Users open this door by hand to change a drone's battery, and it must stay attached. Datum: the axis of its 1.5 mm hinge pin, with distances taken forward and up.

The pin sits in two lugs whose inner faces are 10.9 mm apart. The bay's rim is 0.4 mm below the axis. Its outside is 28.7 mm wide, starts 3.1 mm forward, and narrows from 54.5 mm on to about 18 mm at the front. There a fixed ledge, 1.6 mm thick with its top level with the rim, ends 60.2 mm forward. Behind the ledge, 4.1 mm is free before the battery plug, and 12 mm above the rim.

The battery's underside is 1.1 mm above the axis. Two foam pads press it up; they are glued inside the door, 16 mm long, 5 mm wide and 2 mm thick before they are squeezed, centred 23.9 mm forward and 8.8 mm to each side of the middle. In a hard landing it pushes down with 3.6 N. It gets warm and needs air. The door swings about 200°. One side slide is allowed in the mould. Make 50,000 a year.

A separate catch would be one more piece to fit, so the latch is moulded with the door in ABS. It is a U-shaped spring, 9 mm wide and 1.1 mm thick, standing up in the free space behind the ledge. Its barb lies 0.6 mm over the ledge. A finger pushes the tab below the door aft; at 6° the barb is 0.4 mm clear. Over some 12 mm of bending length that strains the plastic by 0.55 × 0.105 / 12 = 0.5 % on average and somewhat more at the bend, which ABS takes repeatedly.

The plate is 1.6 mm thick, flush with the ledge, with two ribs 1.5 mm high along its sides to stiffen it. Three slots of 22 × 1.6 mm let air to the battery.

The knuckle is 10.4 mm long, which leaves 0.25 mm to each lug. Its bore starts at 1.7 mm and widens along its length, so the single slide can withdraw and the door turns freely on the pin.

The part in CadQuery (millimetres):

```python
"""Battery door. The hinge pin's axis runs along x at y = 29.8, z = -12.1; forward is -y and up is +z.
The belly is the outside of the bay, and the chin is the fixed ledge at its front."""

import math
import cadquery as cq

DRAFT = 1.0
BELLY_HALF, BELLY_REAR, BELLY_KNEE, BELLY_FRONT, BELLY_NOSE = 14.35, 26.7, -24.7, -32.5, 6.5
BAY_RIM = -12.5
CHIN_REAR = -30.4
DOOR_T, DOOR_GAP = 1.6, 0.4
DOOR_RIB_X, DOOR_RIB_L, DOOR_RIB_W, DOOR_RIB_HIGH = 12.3, 44, 1.0, 1.5
KEEL = BAY_RIM - DOOR_T  # the outer face of door and chin
VENTS, VENT_PITCH, VENT_Y, VENT_L, VENT_W = 3, 3.4, -4, 22, 1.6
KNUCKLE_R = 2.0
KNUCKLE_HALF = 5.2
HINGE_Y, HINGE_Z = 29.8, KEEL + KNUCKLE_R
PIN_D = 1.5
PIN_L = 16
PIN_PLAY = 0.2
LATCH_W, LATCH_T, LATCH_GAP, LATCH_BEND_R, LATCH_BEND_Z = 9, 1.1, 1.6, 0.5, -3.8
LATCH_FRONT = CHIN_REAR + 0.2
LATCH_BEND_Y = LATCH_FRONT + LATCH_T + LATCH_GAP - LATCH_BEND_R - 0.1
BARB, BARB_RAMP, BARB_PLAY, LATCH_TAB = 0.8, 2.2, 0.15, 1.8


def belly_plate(front):
    """A plate of the belly's outline, as far as it lies behind front."""
    slope = (BELLY_HALF - BELLY_NOSE) / (BELLY_KNEE - BELLY_FRONT)
    flank = [(BELLY_NOSE + (front - BELLY_FRONT) * slope, front), (BELLY_HALF, BELLY_KNEE), (BELLY_HALF, BELLY_REAR)]
    plate = (
        cq.Workplane("XY", origin=(0, 0, KEEL))
        .polyline(flank + [(-x, y) for x, y in flank[::-1]])
        .close()
        .extrude(DOOR_T)
    )
    for y, radius in ((BELLY_KNEE, 6), (BELLY_REAR, 2)):
        plate = plate.edges("|Z").filter(lambda e: abs(e.Center().y - y) < 1e-4).fillet(radius)
    return plate


def make_battery_door():
    """Drawn where it lies shut, under the bay."""
    notch = cq.Workplane("XY").box(LATCH_W + 2, 5, 5).translate((0, LATCH_FRONT + LATCH_T + LATCH_GAP - 2.5, BAY_RIM))
    ribs = (
        cq.Workplane("XY", origin=(0, 0, BAY_RIM))
        .pushPoints([(-DOOR_RIB_X, 0), (DOOR_RIB_X, 0)])
        .slot2D(DOOR_RIB_L, DOOR_RIB_W, 90)
        .extrude(DOOR_RIB_HIGH, taper=DRAFT)
    )
    tongue = cq.Workplane("XY", origin=(0, BELLY_REAR - 1, KEEL)).box(
        2 * KNUCKLE_HALF, HINGE_Y - BELLY_REAR + 1, DOOR_T, centered=(True, False, False)
    )
    return (
        belly_plate(CHIN_REAR + DOOR_GAP)
        .faces("<Z").edges().fillet(0.4)
        .cut(notch)
        .union(latch())
        .union(ribs)
        .union(tongue)
        .union(knuckle())
        .cut(door_holes())
        .cut(knuckle_bore())
    )


def latch():
    """The front leg leans aft, to clear the chin as the door swings."""
    r, catch, tip = LATCH_BEND_R + LATCH_T, BAY_RIM + BARB_PLAY, KEEL - LATCH_TAB
    spring = (
        cq.Workplane("YZ")
        .moveTo(LATCH_BEND_Y - r, LATCH_BEND_Z)
        .lineTo(LATCH_FRONT + 0.1, catch + BARB_RAMP)
        .lineTo(LATCH_FRONT - BARB, catch + 0.4)
        .lineTo(LATCH_FRONT - BARB, catch)
        .lineTo(LATCH_FRONT, catch)
        .lineTo(LATCH_FRONT + 0.05, tip)
        .lineTo(LATCH_FRONT + LATCH_T - 0.05, tip)
        .lineTo(LATCH_FRONT + LATCH_T, BAY_RIM)
        # the inside of the latch's U
        .lineTo(LATCH_BEND_Y - LATCH_BEND_R, LATCH_BEND_Z)
        .threePointArc((LATCH_BEND_Y, LATCH_BEND_Z + LATCH_BEND_R), (LATCH_BEND_Y + LATCH_BEND_R, LATCH_BEND_Z))
        .lineTo(LATCH_FRONT + LATCH_T + LATCH_GAP, BAY_RIM)
        .lineTo(LATCH_FRONT + 2 * LATCH_T + LATCH_GAP, BAY_RIM)
        .lineTo(LATCH_BEND_Y + r, LATCH_BEND_Z)
        .threePointArc((LATCH_BEND_Y, LATCH_BEND_Z + r), (LATCH_BEND_Y - r, LATCH_BEND_Z))
        .close()
        .extrude(LATCH_W, both=True)
    )
    # its flanks have draft both ways from the door's face
    flank = [(LATCH_W / 2 - 0.1, tip - 1), (LATCH_W / 2, BAY_RIM), (LATCH_W / 2 - 0.2, 0)]
    width = (
        cq.Workplane("XZ", origin=(0, LATCH_BEND_Y, 0))
        .polyline(flank + [(-x, z) for x, z in flank[::-1]])
        .close()
        .extrude(LATCH_W, both=True)
    )
    return spring.intersect(width)


def knuckle():
    return (
        cq.Workplane("XY", origin=(0, HINGE_Y, HINGE_Z))
        .box(2 * KNUCKLE_HALF, 2 * KNUCKLE_R, 2 * KNUCKLE_R)
        .edges("|X and >Z").fillet(KNUCKLE_R - 0.2)
        .edges("|X and <Z and >Y").fillet(DOOR_T - 0.1)
    )


def knuckle_bore(reach=PIN_L):
    """A running fit on the pin, with draft toward +x."""
    r, start = (PIN_D + PIN_PLAY) / 2, -KNUCKLE_HALF - 0.5
    length = reach - start
    return cq.Workplane(obj=cq.Solid.makeCone(
        r, r + length * math.tan(math.radians(0.55)), length,
        cq.Vector(start, HINGE_Y, HINGE_Z), cq.Vector(1, 0, 0),
    ))


def door_holes():
    """Vents for the battery"""
    return (
        cq.Workplane("XY", origin=(0, VENT_Y, BAY_RIM))
        .rarray(VENT_PITCH, 1, VENTS, 1)
        .slot2D(VENT_L, VENT_W, 90)
        .extrude(-DOOR_T)
    )


result = make_battery_door()
```
